- Turns a wire roller (four places) or a wire spool (two) in a saw; one design for both.
- Datum: seat of the bearing housing's flange, z toward the roller.
- Bearings of 60 mm bore, 18 mm wide, at z = -8 to 10 and 182 to 200. Both are fitted from the motor end, with a spacer between them. A sleeve at z = -20 to -8 passes the lock nut's clamping force on to the rear one.
- A splash ring, bore 68, sits at z = 201 to 213.
- Roller or spool disc: internal cone, 30° included, 80 mm at z = 232. An M20 bolt from the far end, tightened with 120 N m, draws it on. The spindle must be held meanwhile.
- Coupling: 32 mm clamp hub, z = -82 to -51.
- Torque: 14.3 N m, 43 peak. Speed: 2,400 rpm on rollers, 3,500 on spools.
- Wire pulls each roller with 2.5 kN at z = 365; another bearing unit at z = 554 shares it.
- Coolant mist at the nose.
- 240 a year.

Rollers and spools must come off and go back running true, so the nose is a ground cone. The spindle is turned from 42CrMo4, nitrided against wear on cone and seats, and ground.

- **Nose:** 30° included, 80 mm at its base and 30 mm long. Its M20 thread is 42 mm deep and takes about 120 / (0.2 x 0.02) = 30 kN from the bolt. An 8 mm hole, 21 mm off the axis, takes a pin that stops the roller turning on the cone.
- **Collar:** two flats, 70 mm across, let a spanner hold the spindle while the bolt is tightened.
- **Bearing seats:** the front one is 60.01 mm, the rear one 60.00 mm. Between them the shaft is relieved to 59 mm, so the front bearing slides along easily and grips only at its own seat.
- **Rear end:** an M60 x 2 thread for the lock nut that clamps the bearings, then 32 mm for the coupling. There 43 N m gives 16 x 43,000 / (π x 32³) = 7 MPa.

The part in CadQuery (millimetres):

```python
"""Drive spindle."""

import math
import cadquery as cq

FIT = 0.02
LEAD_IN = 1
SIDES = (-1, 1)  # left, right
HOUSING_L = 200
FLANGE_T = 20
BEARING_BORE = 60
CONE_D = 80
CONE_Z = 232
CONE_L = 30
CONE_ANGLE = 15
SPINDLE_END = 32
COUPLING_Z = -51
SPINDLE_THREAD_Z = COUPLING_Z + 3
NOSE_THREAD = 42
DRAWBOLT_D = 20
WAIST_D = 59
WAIST_Z = (20, 170)
SLINGER_SEAT_D = 68.06
SPINDLE_FLATS, SPINDLE_FLAT_Z, FLAT_CORNER = 70, (214, 231), 1  # a spanner holds the collar while the drawbolt or spool bolt is turned
JOURNAL_D = BEARING_BORE + 0.01
NUT_PITCH = 2
SLINGER_T = 13
NOSE_Z = CONE_Z + CONE_L
NOSE_PIN = 8
NOSE_PIN_DEEP = 13
NOSE_PIN_AT = [(0, 21)]
COARSE = {20: 2.5}


def cone_r(depth):
    return CONE_D / 2 - depth * math.tan(math.radians(CONE_ANGLE))


def threaded_end(d, tip, shoulder, pitch):
    """Chamfer, thread and relief, from the tip toward +z."""
    root = d / 2 - 0.75 * pitch
    return [(root, tip), (d / 2, tip + 0.75 * pitch), (d / 2, shoulder - 2 * pitch), (root, shoulder - 2 * pitch), (root, shoulder)]


def relief(r, shoulder):
    """Grinding relief that ends at a shoulder."""
    return [(r, shoulder - 3), (r - 0.4, shoulder - 3), (r - 0.4, shoulder)]


def spindle_nose(shoulder=HOUSING_L):
    """From the journal over the slinger's larger seat, each with its grinding relief, then over the collar and the cone to the axis."""
    collar, seat = HOUSING_L + SLINGER_T, SLINGER_SEAT_D / 2
    return [
        *relief(JOURNAL_D / 2, shoulder),
        (seat - 0.5, shoulder),
        (seat, shoulder + 0.5),
        *relief(seat, collar),
        (CONE_D / 2 - 0.5, collar),
        (CONE_D / 2, collar + 0.5),
        (CONE_D / 2, CONE_Z),
        (cone_r(CONE_L), NOSE_Z),
        (0, NOSE_Z),
    ]


end, r = COUPLING_Z - 31, (SPINDLE_END - FIT) / 2
spindle = (
    cq.Workplane("XZ")
    .moveTo(0, end)
    .lineTo(r - LEAD_IN, end)
    .lineTo(r, end + LEAD_IN)
    .lineTo(r, SPINDLE_THREAD_Z - 2)
    .tangentArcPoint((r + 2, SPINDLE_THREAD_Z), relative=False)
    .polyline(
        [
            *threaded_end(BEARING_BORE, SPINDLE_THREAD_Z, -FLANGE_T, NUT_PITCH),
            (BEARING_BORE / 2, -FLANGE_T),
            (BEARING_BORE / 2, WAIST_Z[0]),  # js4: the front bearing passes over this seat
            *[(WAIST_D / 2, z) for z in WAIST_Z],
            (JOURNAL_D / 2, WAIST_Z[1]),
            *spindle_nose(),
        ],
        includeCurrent=True,
    )
    .close()
    .revolve(360, (0, 0, 0), (0, 1, 0))
)

spanner_flats = (
    cq.Workplane("XZ")
    .pushPoints([(s * (SPINDLE_FLATS / 2 + 10), sum(SPINDLE_FLAT_Z) / 2) for s in SIDES])
    .rect(20, SPINDLE_FLAT_Z[1] - SPINDLE_FLAT_Z[0])
    .extrude(CONE_D / 2, both=True)
    .edges("|Y")
    .fillet(FLAT_CORNER)
)
spindle = spindle.cut(spanner_flats)

# A blind thread, with its core hole three pitches deeper.
pitch = COARSE[DRAWBOLT_D]
spindle = spindle.faces(">Z").workplane().hole(DRAWBOLT_D - pitch, NOSE_THREAD + 3 * pitch)
spindle = spindle.faces(">Z").workplane().hole(DRAWBOLT_D, NOSE_THREAD)
spindle = spindle.faces(">Z").workplane().pushPoints(NOSE_PIN_AT).hole(NOSE_PIN, NOSE_PIN_DEEP)

result = spindle
```
